An operator terminal has a case made from a length of hollow profile, 33 mm deep and 185 high with 3 mm corner radii, and this piece closes one open end; the same piece should fit both. M3 threads, 8.5 mm deep, stand in the profile's end 5 mm from its front and rear faces and 87.5 mm above and below the middle, and a circuit board in grooves ends 0.2 mm inside the opening and must not slide out. Hands hold the terminal here and wipe it with solvent, so nothing may stand proud, and 1,600 are needed a year.

The outline is the profile's own, 33 by 185 mm with 3 mm corners, so the joint runs flush all round. The flat inner face is also the end stop for the board, and needs no lip.

The four holes lie evenly about both middle lines, so one piece serves left and right as long as the countersinks face outwards.

Flush heads decide the thickness. An M3 countersunk head is nearly 1.9 mm high, so 3 mm of plate takes it with metal left underneath, where 1.5 mm sheet would not. The countersink, 6.75 mm across, still leaves 1.6 mm to the long edge. A 10 mm screw then reaches 7 mm into the profile.

It is cut by laser from 3 mm aluminium plate, countersunk and painted to match the case. No bends are needed.

The model, in build123d:

```python
"""Terminal side."""

from build123d import *

CLEAR = {2.5: 2.9, 3: 3.4, 4: 4.5, 5: 5.5}
TERMINAL_H = 185
TERMINAL_D = 33
SIDE_T = 3
TERMINAL_PORTS = [(y, z) for y in (5, 28) for z in (-87.5, 87.5)]
CUT = Mode.SUBTRACT
BELOW = (Align.CENTER, Align.CENTER, Align.MAX)
WAYS = {"+x": (1, 0, 0), "-x": (-1, 0, 0), "+y": (0, 1, 0), "-y": (0, -1, 0), "+z": (0, 0, 1), "-z": (0, 0, -1)}


def on(face, level, points):
    """Seats on the face that looks toward `face` at `level`; points give the other two coordinates."""
    k = "xyz".index(face[1])
    return [Location(Plane((*p[:k], level, *p[k:]), z_dir=WAYS[face])) for p in points]


def panel(u0, u1, v0, v1, r=0, mode=Mode.ADD):
    with Locations(((u0 + u1) / 2, (v0 + v1) / 2)):
        if r:
            RectangleRounded(abs(u1 - u0), abs(v1 - v0), r, mode=mode)
        else:
            Rectangle(abs(u1 - u0), abs(v1 - v0), mode=mode)


def sink(seats, m, depth):
    """Clearance hole, countersunk for ISO 10642."""
    with Locations(seats):
        Cylinder(CLEAR[m] / 2, depth, align=BELOW, mode=CUT)
        Cone(CLEAR[m] / 2, 1.125 * m, 1.125 * m - CLEAR[m] / 2, align=BELOW, mode=CUT)


with BuildPart() as side:
    with BuildSketch(Plane.YZ):
        panel(0, TERMINAL_D, -TERMINAL_H / 2, TERMINAL_H / 2, 3)
    extrude(amount=SIDE_T)
    sink(on("+x", SIDE_T, TERMINAL_PORTS), 3, SIDE_T)

result = side.part
```
